Two electric actuators raise the cutter deck of a crawler mower. The rear end of each is pinned between a pair of these parts, which stand on the chassis.

Requirements, from the pin's axis:
- The seat is a level steel flange, 28 mm wide and 5 mm thick, whose top lies 30 mm below the axis. It runs fore and aft. Only its inner 18 mm are flat; the outer 10 mm are the round of the bend into the chassis side. The inner part of each pair stands flush with the flange's free edge, the outer one where the round begins, which falls away by up to 0.9 mm under it.
- The pin is 7.95 mm in diameter. The pair stands 14.2 mm apart, with the actuator's tongue between.
- The actuator points forward and tilts by up to 3 degrees. Its gear housing, 20 mm in radius, begins 12 mm ahead of the axis. Behind the axis the flange is free.
- On a 3 g bump each part takes 1.1 kN along the actuator, mostly rearward.
- It stands in the open, in rain and grass.
- Four to a machine, 2,000 a year.

The force runs along the flange, 30 mm above it, so what counts is the length of the foot. The gear housing stops it 10 mm ahead of the pin, which leaves about 1 mm when the actuator tilts. I therefore let it run 48 mm to the rear, where it also props the push.

On that 58 mm foot, 1.1 kN × 30 mm = 33 N m acts on 4 × 58² / 6 = 2,243 mm³, or 15 MPa. The pin bears 1,100 / (4 × 7.95) = 35 MPa. So 4 mm S235 is ample, laser-cut flat and welded to the flange. The inner part is welded along the face toward its mate, before the mate is set; the outer one along its outer face, where the weld fills the gap over the bend.

The top is rounded to 10 mm about the pin, which leaves 5.8 mm of steel round the 8.4 mm hole. From there the back slopes straight down to a 4 mm toe. The hole needs no masking when the chassis is powder-coated: 0.1 mm of powder on its wall leaves 8.2 mm, and the pin still enters.

CAD program (OpenSCAD, mm):

```openscad
// Actuator lug.

$fn = 96;

PLATE = 4;
TOP = 330;
PIN_HOLE = 8.4;
ACTUATOR_FOOT = [-100, 360];

drop = TOP - ACTUATOR_FOOT[1];
back = -10;
front = 48;
lip = 4;      // height of the front edge
peak = 21;    // where the back and the slope would meet
radius = 10;  // rounds the peak

// From the peak down the back edge to where the rounding starts
reach = radius / tan(atan2(front - back, peak - drop - lip) / 2);

module outline() {
    hull() {
        translate([back, drop]) square([front - back, lip]);
        translate([back + radius, peak - reach]) circle(r = radius);
    }
}

rotate([90, 0, 90])
    linear_extrude(height = PLATE, center = true)
        difference() {
            outline();
            circle(d = PIN_HOLE);
        }
```
